We need the fixed foot of a six-axis arm. Heights are from its underside, on the vertical axis.

The first joint's drive hangs in it. Its 134 mm flange, 7 thick, rests at 103 mm on eight M5 screws on a 123 mm circle, with a 6 mm pin on that circle; from +X, one screw is at 0° and the pin at -75°. Below the flange its body is 112 mm across down to 31 mm, and slimmer parts reach down to 3. Leads need room around it. The turning shoulder begins at 117 mm. A painted ring with a 141.3 mm bore is bonded around the top, from 80 to 116.

Underneath is a plate with four M8 threads on a 170 mm circle at 45°, and two 10 mm pins, 6 high, at (±85, 0). Keep within 105 mm of the axis. An M25 x 1.5 cable connector faces rearward, to -X, at 34 mm, and an earth screw is needed. Tilting load: 460 N m. Quantity: 150 a year.

Sand-cast A356 on a core gives the flared hollow shape without costly tooling at 150 a year. The drive's seat, the underside, the seats for ring and connector, and the holes are machined. The sides lean 1.5° so that the pattern draws.

The inside is 130 to 152 mm across, which leaves at least 9 mm round the drive for leads. Behind the ring the wall is 5.1 mm. There 460 N m gives 460,000 / (π x 68² x 5.1) = 6 MPa, so pouring governs it.

The drive's seat is 12 mm thick, for the M5 threads. A thin skirt rises round the flange to 116 mm, 1 mm short of the shoulder.

The foot is 190 mm across and 12 thick. Scallops of 17 mm in the flare let the M8 heads and their key come down, and leave 3.5 mm of wall. One pin enters a hole, the other a slot. The connector has a flat boss, 46 mm wide.

The model, in CadQuery:

```python
"""Base."""

import math
import cadquery as cq

CLEAR = {2.5: 2.9, 3: 3.4, 4: 4.5, 5: 5.5, 6: 6.6, 8: 9, 10: 11, 12: 13.5}
BASE_DOWEL = (10, 24)
DOWEL_IN = 6
LEAD = 0.5  # lead-in chamfer
PIN_PLAY = 0.02  # of the slot, across its dowel
DOWEL_SLOT = 2  # the second of two dowels has this much room along their line
BASE_DOWELS = [(x, 0) for x in (-85, 85)]
J1_SEAM = 116
BASE_D, BASE_FOOT, BASE_WAIST, BASE_PCD, SCALLOP = 190, 12, 144, 170, 17
SOCKET_X, SOCKET_Z, SOCKET_THREAD, SOCKET_BOSS = -98, 34, 25, 46
RING_BORE, RING_WIDTH = 142, 36
DRAFT = 1.5
DOWEL_ANGLE = 15


class LARGE:
    """One size of joint. Z runs toward the output, from the face on which the drive is screwed to its link."""
    od = 112  # of output bearing and gear housing
    flange = (134, 7)  # diameter, thickness
    seam = 13  # the link's skirt ends here
    seat = 12  # thickness of the link's seat
    dowel = 6
    mount = (5, 8, 123)  # drive to link: diameter, count, circle


SEAT_Z = J1_SEAM - LARGE.seam
BASE_RING_Z = J1_SEAM - RING_WIDTH
BASE_ROOM = [(76, 0), (67, 36), (65, SEAT_Z - LARGE.seat)]


def turn(points, z=0):
    """Revolves a half section of (radius, z) about Z."""
    return cq.Workplane("XZ", origin=(0, 0, z)).polyline(points).close().revolve(360, (0, 0, 0), (0, 1, 0))


def base_blank(top):
    """The flared foot with the socket's boss; its sides lean in by the mould's draft, but the boss's machined face is upright."""
    r, waist, lean = BASE_D / 2, BASE_WAIST / 2, math.tan(math.radians(DRAFT))
    foot = (
        cq.Workplane("XZ")
        .lineTo(r, 0)
        .lineTo(r - BASE_FOOT * lean, BASE_FOOT)
        .threePointArc((79.5, 32), (waist + 0.6, 62))
        .lineTo(waist + 0.6 - (top - 62) * lean, top)
        .lineTo(0, top)
        .close()
        .revolve(360, (0, 0, 0), (0, 1, 0))
    )
    high = SOCKET_Z + SOCKET_BOSS / 2
    low_y, high_y = SOCKET_BOSS / 2, SOCKET_BOSS / 2 - high * lean
    boss = (
        cq.Workplane("YZ", origin=(SOCKET_X, 0, 0))
        .polyline([(-low_y, 0), (low_y, 0), (high_y, high), (-high_y, high)])
        .close()
        .extrude(-60 - SOCKET_X)
    )
    return foot.union(boss)


def cut_seat(body, d, z):
    """The bores in which a drive sits."""
    skirt = d.flange[0] / 2 + 0.5
    bores = turn([(0, -d.seat - 1), (d.od / 2, -d.seat - 1), (d.od / 2, -LEAD), (d.od / 2 + LEAD, 0),
                  (skirt, 0), (skirt, d.seam), (0, d.seam)], z)
    hole_d, count, circle = d.mount
    face = cq.Workplane("XY", origin=(0, 0, z))
    screws = face.polarArray(circle / 2, 0, 360, count).circle(hole_d / 2).extrude(-d.seat - 1)
    # the drive's X points along -Y of the base
    angle = math.radians(DOWEL_ANGLE - 90)
    dowel = (
        face.center(circle / 2 * math.cos(angle), circle / 2 * math.sin(angle))
        .circle(d.dowel / 2)
        .extrude(-d.seat - 1)
    )
    return body.cut(bores).cut(screws).cut(dowel)


def make_base():
    body = base_blank(J1_SEAM)
    body = body.cut(turn([(0, 0), *BASE_ROOM, (0, BASE_ROOM[-1][1])]))
    body = body.cut(
        cq.Workplane("XY", origin=(0, 0, BASE_RING_Z))
        .circle(BASE_D / 2)
        .circle((RING_BORE - 1) / 2)
        .extrude(RING_WIDTH)
    )
    body = cut_seat(body, LARGE, SEAT_Z)

    # base bolts, with scallops for their heads
    bolts = cq.Workplane("XY", origin=(0, 0, BASE_FOOT)).polarArray(BASE_PCD / 2, 45, 360, 4)
    body = body.cut(bolts.circle(CLEAR[8] / 2).extrude(-BASE_FOOT))
    body = body.cut(bolts.circle(SCALLOP / 2).extrude(60))

    # socket
    body = body.cut(
        cq.Workplane("YZ", origin=(SOCKET_X, 0, SOCKET_Z)).circle(SOCKET_THREAD / 2).extrude(38)
    )

    # earth stud
    angle = math.radians(202.5)
    body = body.cut(
        cq.Workplane("XY", origin=(60.5 * math.cos(angle), 60.5 * math.sin(angle), BASE_ROOM[-1][1]))
        .circle(4 / 2)
        .extrude(LARGE.seat)
    )

    # a hole for the first of two dowels, and for the second a slot that points at it
    hole, slot = BASE_DOWELS
    slot_d = BASE_DOWEL[0] + PIN_PLAY
    body = body.cut(
        cq.Workplane("XY").pushPoints([hole]).circle(BASE_DOWEL[0] / 2).extrude(DOWEL_IN + 1)
    )
    return body.cut(
        cq.Workplane("XY").pushPoints([slot]).slot2D(DOWEL_SLOT + slot_d, slot_d).extrude(DOWEL_IN + 1)
    )


result = make_base()
```
